Design the rear cover of a gimbal motor. It carries the whole motor and the encoder board. Depths count from the mounting face, positions from the axis.

The gimbal frame takes four M3 screws on a 30 or 44 mm circle. The motor's base has a 59.9 mm spigot, its top at 3.2, its land at 4.4. Inside the spigot the base's floor lies at 7, and the frame's screws must end short of it. Four M3 countersunk screws, heads up to 6 mm, enter the spigot on a 53.5 mm circle. All stand at 45° to the cable side, no head proud.

The encoder board is 24 mm across, its back at 5.4, with three M2 screws on an 18 mm circle, one opposite the cable. Its three 0.8 mm wires start 9 mm out on the cable side. Three solder pads, 2.54 mm apart, 25.6 out and 6 deep, must stay reachable.

The payload tilts the mount with 12 N m. We need 1,500 a year.

The spigot's top and the mounting face fix the plate at 3.2 mm. I turn it from 6061-T6, mill the details and anodise it black. The rim, 62.4 mm outside with a 60 mm bore, stops 0.1 mm above the land, so the screws clamp on the spigot's top.

On the 30 mm circle, 12 N m can pull an M3 with 12,000 / 30 = 400 N, which 3.2 mm of thread carries. The sinks are 6.3 mm wide and recessed 0.2 mm, so the largest head stays below the face. The price is only 0.1 mm of metal between each sink and the 44 mm circle's thread.

Three posts, 5 mm across and 2.2 mm high, set the board's depth. Their holes are blind and leave the face closed. A 15 mm window, open to the rim from 23 mm out, bares the pads. A channel 5 mm wide and 1.1 mm deep leads the wires to it. Concentric grooves mark the middle.

The model, in CadQuery:

```python
"""Cover. Encoder cover and mounting face. Origin: the middle of that face."""

import math
import cadquery as cq

EDGE = 0.3                      # edge break and lead-in
PATTERN = 45                    # all bolt patterns stand at this angle to the window
MOUNT_CIRCLES = (30, 44)
COVER_D, COVER_H, COVER_BEVEL = 62.4, 4.3, 1
SPIGOT_D, SPIGOT_H = 60, 1.2
SEAM = 0.1                      # the rim stands clear, so that the screws clamp on the spigot's top
MOUNT_THREAD = 3                # the user's screws may enter 6.5 mm
SCREW_CIRCLE = 53.5
SCREW_CLEAR = 3.2
SINK_D, SINK_RECESS = 6.3, 0.2
WINDOW_W, WINDOW_Y, WINDOW_R = 15, -23, 2
GROOVES, GROOVE_PITCH, GROOVE_DEPTH, GROOVE_ANGLE = 30, 0.4, 0.1, 120
PLATE_T = COVER_H + SEAM - SPIGOT_H
POST_CIRCLE, POST_D, POST_H, POST_ANGLE = 18, 5, 2.2, 90               # posts for the encoder board
POST_THREAD, POST_CORE, POST_TAPPED, POST_DRILLED = 2, 1.6, 3.6, 4.2
CHANNEL_W, CHANNEL_DEPTH, CHANNEL_Y, CHANNEL_R = 5, 1.1, -7, 1.6       # way of the encoder lead

cover = (
    cq.Workplane("XZ")
    .polyline([
        (0, 0),
        (COVER_D / 2 - COVER_BEVEL, 0),
        (COVER_D / 2, -COVER_BEVEL),
        (COVER_D / 2, -COVER_H),
        (SPIGOT_D / 2 + EDGE, -COVER_H),
        (SPIGOT_D / 2, -COVER_H + EDGE),
        (SPIGOT_D / 2, -PLATE_T),
        (0, -PLATE_T),
    ])
    .close()
    .revolve(360, (0, 0), (0, 1))
)

# ring pattern in the middle
flank = GROOVE_DEPTH * math.tan(math.radians(GROOVE_ANGLE / 2))
grooves = cq.Workplane("XZ")
for k in range(GROOVES):
    r = (k + 1) * GROOVE_PITCH
    grooves = grooves.moveTo(r - flank, 0).lineTo(r, -GROOVE_DEPTH).lineTo(r + flank, 0).close()
cover = cover.cut(grooves.revolve(360, (0, 0), (0, 1)))

# posts
posts = (
    cq.Workplane("XY", origin=(0, 0, -PLATE_T))
    .polarArray(POST_CIRCLE / 2, POST_ANGLE, 360, 3)
    .circle(POST_D / 2)
    .extrude(-POST_H)
)
cover = cover.union(posts)
for diameter, depth in ((POST_THREAD, POST_TAPPED), (POST_CORE, POST_DRILLED)):
    bores = (
        cq.Workplane("XY", origin=(0, 0, -PLATE_T - POST_H))
        .polarArray(POST_CIRCLE / 2, POST_ANGLE, 360, 3)
        .circle(diameter / 2)
        .extrude(depth)
    )
    cover = cover.cut(bores)

# lead channel
channel = (
    cq.Workplane("XY", origin=(0, CHANNEL_Y - COVER_D / 2, -PLATE_T))
    .box(CHANNEL_W, COVER_D / 2, CHANNEL_DEPTH, centered=(True, False, False))
    .edges("|Z")
    .fillet(CHANNEL_R)
)
cover = cover.cut(channel)

# window
window = (
    cq.Workplane("XY", origin=(0, WINDOW_Y - COVER_D / 2, -COVER_H))
    .box(WINDOW_W, COVER_D / 2, COVER_H, centered=(True, False, False))
    .edges("|Z")
    .fillet(WINDOW_R)
)
cover = cover.cut(window)

for circle in MOUNT_CIRCLES:
    cover = (
        cover.copyWorkplane(cq.Workplane("XY"))
        .polarArray(circle / 2, PATTERN, 360, 4)
        .hole(MOUNT_THREAD)
    )

# countersunk screws, their heads below the face
recesses = (
    cq.Workplane("XY")
    .polarArray(SCREW_CIRCLE / 2, PATTERN, 360, 4)
    .circle(SINK_D / 2)
    .extrude(-SINK_RECESS)
)
cover = (
    cover.cut(recesses)
    .copyWorkplane(cq.Workplane("XY", origin=(0, 0, -SINK_RECESS)))
    .polarArray(SCREW_CIRCLE / 2, PATTERN, 360, 4)
    .cskHole(SCREW_CLEAR, SINK_D, 90)
)

result = cover
```
